A 160 g quadcopter needs a propeller that turns anticlockwise seen from above, 100,000 a year. Heights are measured down from the shaft's tip.

- Lift: 40 g in hover, for about 4.2 mN m. At full throttle the drive gives 6.3 mN m at about 5,570 rpm.
- The next shafts are 180 mm away; leave at least 20 mm between discs.
- The shaft is 1.96 mm thick. A flat, 0.58 mm from its axis, runs down 2.4 mm from the tip. A 1.25 mm cross hole lies 3.8 mm down, square to the flat, for a 1.2 x 8 screw.
- A bearing's top face lies 11.1 mm down in flight and 10.8 mm at rest. Do not touch it.
- A push-on cap, 9 mm wide, has a 3.72 mm socket 4.2 mm deep, with an inner ring 3.1 mm up.
- The arm shows two raised dots where this propeller belongs; match them.
- It hits walls and fingers.

A large, slow disc lifts most for its power, so I take nearly all the room: 153 mm across, which leaves 27 mm to the next disc. Two blades carry the lift. They are widest, 20 mm, at 22 mm radius, and their pitch falls from 22 degrees near the hub to 11 at the tip, where the air meets them faster.

Polypropylene bends in a strike and springs back. Blades 1.7 mm thick at the root thin to 0.8 mm.

The cross screw carries torque and lift: 6.3 mN m over 1.96 mm is 3.2 N at each side of the shaft. To bring the holes into line without looking, the bore has a matching flat and a floor at the shaft's tip. The hub is cored from below, except for a 3 mm rib along the screw. The stem ends 0.2 mm above the bearing at rest. A grooved spigot takes the cap, and two pips on each blade match the arm's dots.

The model, in build123d:

```python
"""Propeller CCW.

The rotor's axis is z, which counts upward from the floor under the craft; the shaft's tip, the brief's datum, lies at z = 139.
"""

import math
from build123d import *

DRAFT = 1.0
LEAD_IN = 0.3
PILOT_D = 1.35
HUB_SCREW_D, HUB_PILOT_D, HUB_CLEAR_D = 1.2, 0.95, 1.25  # pan-head tapping screw 1.2
PIP_D = 1.4
PIP_H = 0.35
PIP_PITCH = 2.2
SHAFT_TOP_Z = 139
SHAFT_D = 1.96
FLAT_Y, FLAT_L = 0.58, 2.4  # the flat at the shaft's tip
BUSH_FLANGE_T = 0.6
TOWER_TOP_Z = 127.3
END_PLAY = 0.3
STEM_Z, STEM_D = TOWER_TOP_Z + BUSH_FLANGE_T + END_PLAY + 0.2, 4
PROP_HUB_D, PROP_HUB_Z, PROP_WAIST_Z, PROP_HUB_TOP_Z = 9.2, 133, 137.4, 140.3
PROP_SPIGOT_D, PROP_SPIGOT_L, PROP_RIB, PROP_BORE = 3.8, 3.9, 3, 2
HUB_SCREW_Z, HUB_SCREW_SEAT = 135.2, 3.6
CAP_RING = 0.1
CAP_RING_UP = 3.1
BLADE_EDGE = 0.6
BLADE = [(3.4, 2.4, 2.4, 139.5, 20, 1.7), (7, 3.2, 4.4, 139.7, 22, 1.6), (11, 4.8, 9, 140, 22, 1.4), (16, 6.2, 12.6, 140.2, 20, 1.2),
         (22, 6.8, 13.2, 140.3, 18, 1.1), (30, 7, 12.4, 140.4, 16, 1), (40, 6.8, 10.8, 140.4, 14, 0.9), (50, 6.3, 9.2, 140.4, 13, 0.9),
         (59, 5.6, 7.8, 140.4, 12, 0.8), (66, 4.9, 6.6, 140.4, 11, 0.8), (71, 4, 5.4, 140.3, 11, 0.8), (74.5, 2.8, 3.9, 140.1, 11, 0.8), (76.5, 1.2, 1.9, 139.8, 11, 0.8)]
CAMBER = 0.04
UP = (0, 0, 1)
ASTERN = (0, 1, 0)


def tan(degrees):
    return math.tan(math.radians(degrees))


def outline(points):
    """A polygon in the XY plane; a third number at a point rounds that corner."""
    with BuildSketch() as sketch:
        Polygon(*[p[:2] for p in points], align=None)
        for x, y, radius in (p for p in points if len(p) > 2):
            fillet(sketch.vertices().sort_by_distance((x, y, 0))[0], radius)
    return sketch.sketch


def prism(plane, points, length, draft=0):
    """An outline on a plane, extruded along the normal and narrowing by its draft."""
    with BuildPart() as part:
        with BuildSketch(plane):
            add(outline(points))
        extrude(amount=length, taper=draft)
    return part.part


def post(at, way, diameter, length, draft=0):
    """A boss or pin from a point along a way; with draft it widens as it goes."""
    plane = Plane(at, z_dir=way)
    if draft:
        return Solid.make_cone(diameter / 2, diameter / 2 + length * tan(draft), length, plane)
    return Solid.make_cylinder(diameter / 2, length, plane)


def turned(profile, at=(0, 0, 0), way=UP):
    """A profile of (radius, length) revolved about an axis."""
    with BuildPart() as part:
        with BuildSketch(Plane.XZ):
            add(outline(profile))
        revolve(axis=Axis.Z)
    return part.part.moved(Plane(at, z_dir=way).location)


def pilot(at, way, depth, diameter=PILOT_D):
    """A hole with a lead-in at its mouth."""
    r = diameter / 2
    return turned([(0, 0), (r + LEAD_IN / 2, 0), (r, LEAD_IN), (r, depth), (0, depth)], at, way)


def blade_line(row, hand):
    """Leading edge, crown and trailing edge of the mean line at one radius."""
    radius, ahead, behind, height, pitch, _ = row
    chord = ahead + behind
    lead, trail = Vector(radius, hand * ahead, height), Vector(radius, -hand * behind, height - chord * tan(pitch))
    return lead, (lead + trail) / 2 + Vector(0, 0, CAMBER * chord), trail


def blade_section(row, hand):
    lead, crown, trail = blade_line(row, hand)
    edge, thick = Vector(0, 0, BLADE_EDGE / 2), Vector(0, 0, row[5] / 2)
    return Wire([Edge.make_three_point_arc(lead + edge, crown + thick, trail + edge), Edge.make_line(trail + edge, trail - edge),
                 Edge.make_three_point_arc(trail - edge, crown - thick, lead - edge), Edge.make_line(lead - edge, lead + edge)])


def hub_screw_hole():
    clear, bite, head = HUB_CLEAR_D / 2, HUB_PILOT_D / 2, HUB_SCREW_D * 1.1
    profile = [(0, -30), (head, -30), (head, -HUB_SCREW_SEAT), (clear, -HUB_SCREW_SEAT), (clear, 0), (bite, 0), (bite, PROP_HUB_D / 2), (0, PROP_HUB_D / 2)]
    return turned(profile, (0, 0, HUB_SCREW_Z), ASTERN)


def cap_ring(radius, z):
    """The profile's points, upward, where the cap's ring lies in the spigot."""
    return [(radius, z + CAP_RING_UP - 0.5), (radius - CAP_RING, z + CAP_RING_UP), (radius, z + CAP_RING_UP + 0.3)]


def shaft_flat(play=0):
    """What the shaft's tip lacks. In the propeller's bore it stands further off, and has a ramp."""
    face, start = FLAT_Y + play, SHAFT_TOP_Z - FLAT_L
    return prism(Plane.YZ.offset(-SHAFT_D), [(face, SHAFT_TOP_Z), (face, start + (0.8 if play else 0)), (SHAFT_D / 2 + 0.1, start), (SHAFT_D / 2 + 0.1, SHAFT_TOP_Z)], 2 * SHAFT_D)


def blade_pips(hand):
    row = BLADE[2]
    lead, crown, trail = blade_line(row, hand)
    count, along = (3 + hand) // 2, (lead - trail).normalized()
    return [post(crown + along * PIP_PITCH * (k - (count - 1) / 2), UP, PIP_D + 0.3, row[5] / 2 + PIP_H + 0.2, -8) for k in range(count)]


hand = 1

hub, stem, spigot, top = PROP_HUB_D / 2, STEM_D / 2, PROP_SPIGOT_D / 2, PROP_HUB_TOP_Z + PROP_SPIGOT_L
with BuildPart() as propeller:
    add(turned([(0, STEM_Z), (stem - 0.1, STEM_Z), (stem, PROP_HUB_Z), (hub - 0.2, PROP_HUB_Z), (hub, PROP_WAIST_Z), (hub, PROP_HUB_TOP_Z),
                (spigot, PROP_HUB_TOP_Z), *cap_ring(spigot, PROP_HUB_TOP_Z), (spigot, top - LEAD_IN), (spigot - LEAD_IN, top), (0, top)]))
    blade = Solid.make_loft([blade_section(row, hand) for row in BLADE])
    add([shape.rotate(Axis.Z, turn) for shape in (blade, *blade_pips(hand)) for turn in (0, 180)])
    with BuildSketch(Plane.XY.offset(PROP_HUB_Z)):  # cored from below, either side of the screw's rib
        Circle(hub - 1.2)
        Circle(stem + 0.1, mode=Mode.SUBTRACT)
        Rectangle(PROP_RIB, PROP_HUB_D, mode=Mode.SUBTRACT)
    extrude(amount=PROP_WAIST_Z - PROP_HUB_Z + 1, taper=DRAFT, mode=Mode.SUBTRACT)
    add(pilot((0, 0, STEM_Z), UP, SHAFT_TOP_Z - STEM_Z, PROP_BORE) - shaft_flat(0.02), mode=Mode.SUBTRACT)  # its flat and its floor bring the cross holes into line
    add(hub_screw_hole(), mode=Mode.SUBTRACT)

result = propeller.part
```
